- Datum: the motor's rear face, z = 0, and the shaft's axis.
- Job: keeps dust and hosed water (IP65) off a servo motor's encoder, and carries its cable socket on top. It comes off for service.
- Encoder: 48 mm across; its hub reaches z = 33.5. Its 4 mm lead runs round it at a radius of 32.
- Rear face: an 80 mm spigot, 5 long, with a 1.5 mm O-ring; M4 threads on a 112 circle at 31° and every 90° on.
- M5 screw heads, 8.5 across, stand on the same face on a 112 circle at 59° and every 90° on; they must stay free.
- Socket: flange 38 square, four M3 screws 31 apart both ways, tail 26 across and 8 deep, 1 mm gasket.
- Load: a hand pulling on the plug.
- 10,000 a year.

A round cup with a square socket pad and four ears is a shape for die casting, here in A380. A slide in the die forms the well under the socket.

The cup is 86 mm outside. Its room is 35 mm deep, which leaves 1.5 mm behind the encoder's hub. Its mouth is bored to 80 for the spigot, with a long lead-in for the O-ring.

The pad's face stands 54 mm above the axis, so the socket's tail ends outside the lead's path. The four M3 holes are blind, with 7 mm of thread; water that creeps along a screw can't get inside.

The four ears are 4 mm thick and reach out to the M4 screws. Pad and ears pass beside the M5 heads, so those screws stay tight when this cover comes off.

The model, in CadQuery:

```python
"""Encoder cover."""

import math
import cadquery as cq

STOCK = 0.5
LEAD_IN = 0.5
TIE_CIRCLE = 112
TIE_ANGLE = 59
ENCODER_COVER_L = 39
SPIGOT_L = 5
RING_LEAD = 1.4  # length of the 20 degree lead-in of a bore that slides over an O-ring
ENCODER_COVER_D, CUP_L, ENCODER_BORE, ENCODER_WALL = 86, 38, 80, 3
EAR_ANGLE, EAR_W, EAR_T = 90 - TIE_ANGLE, 10, 4
ENCODER_REGISTER_L = SPIGOT_L + 0.3
SOCKET_PITCH = 31
PEDESTAL = 39
WELL = 29
PAD_H, PAD_ROOT, PAD_Z, PAD_THREAD = 54, 31, ENCODER_COVER_L / 2, 7
PITCH, CLEAR = {3: 0.5, 4: 0.7, 5: 0.8, 6: 1}, {3: 3.4, 4: 4.5}


def tan(degrees):
    return math.tan(math.radians(degrees))


def turned(points):
    """The solid that is revolved about z, through points (r, z)."""
    return cq.Workplane("XZ").polyline(points).close().revolve(360, (0, 0, 0), (0, 1, 0))


def drill_depth(d, thread):
    return thread + 3 * PITCH[d]


def blind_thread(d, depth):
    """The room of a tapped hole that goes down from z = 0, with its core hole and the drill's point."""
    core, floor = (d - PITCH[d]) / 2, -drill_depth(d, depth)
    return turned([(0, 1), (d / 2, 1), (d / 2, -depth), (core, -depth), (core, floor), (0, floor - core * tan(31))])


def well():
    """The opening under a large socket: a square whose corners are left for the screws."""
    a, b = WELL / 2, WELL / 2 - 3.5
    points = [(a, -b), (a, b), (b, a), (-b, a), (-a, b), (-a, -b), (-b, -a), (b, -a)]
    return cq.Sketch().polygon([*points, points[0]]).vertices().fillet(4)


def encoder_cover_room():
    r, end = ENCODER_BORE / 2 - STOCK, CUP_L - ENCODER_WALL
    return turned([(0, -1), (r, -1), (r - (end + 1) * tan(1.7), end), (0, end)]).edges(">Z").fillet(2)


def encoder_cover_well():
    return (
        cq.Workplane("XZ", origin=(0, PAD_H + 1, PAD_Z))
        .placeSketch(well())
        .extrude(PAD_H - PAD_ROOT - 2, taper=3)
    )


def encoder_cover_casting():
    r, length = ENCODER_COVER_D / 2, ENCODER_COVER_L + STOCK
    cup = turned([(0, -STOCK), (r, -STOCK), (r - length * tan(1), CUP_L), (0, CUP_L)]).edges(">Z").fillet(4)
    wide, narrow = PEDESTAL / 2 + 0.3, PEDESTAL / 2 + 0.3 - length * tan(1)
    pedestal = (
        cq.Workplane("XZ", origin=(0, PAD_H, 0))
        .polyline([(-wide, -STOCK), (wide, -STOCK), (narrow, ENCODER_COVER_L), (-narrow, ENCODER_COVER_L)])
        .close()
        .extrude(PAD_H - PAD_ROOT)
        .edges("|Y and >Z")
        .fillet(2)
    )
    ears = (
        cq.Workplane("XY", origin=(0, 0, -STOCK))
        .polarArray(TIE_CIRCLE / 2 - 10, EAR_ANGLE, 360, 4)
        .slot2D(20 + EAR_W, EAR_W)
        .extrude(EAR_T + STOCK, taper=3)
    )
    return cup.union(pedestal).union(ears).cut(encoder_cover_room()).cut(encoder_cover_well())


stock = cq.Workplane("XY").box(150, 150, 10, centered=(True, True, False)).translate((0, 0, -10))

register = turned([
    (ENCODER_BORE / 2 + LEAD_IN + LEAD_IN / RING_LEAD, -1),
    (ENCODER_BORE / 2, RING_LEAD),
    (ENCODER_BORE / 2, ENCODER_REGISTER_L),
    (0, ENCODER_REGISTER_L),
    (0, -1),
])

tie_holes = (
    cq.Workplane("XY", origin=(0, 0, -1))
    .polarArray(TIE_CIRCLE / 2, EAR_ANGLE, 360, 4)
    .circle(CLEAR[4] / 2)
    .extrude(EAR_T + 2)
)

thread = blind_thread(3, PAD_THREAD).val()
socket_threads = (
    cq.Workplane("ZX", origin=(0, PAD_H, PAD_Z))
    .rarray(SOCKET_PITCH, SOCKET_PITCH, 2, 2)
    .eachpoint(lambda loc: thread.moved(loc), True)
)

result = encoder_cover_casting().cut(stock).cut(register).cut(tie_holes).cut(socket_threads)
```
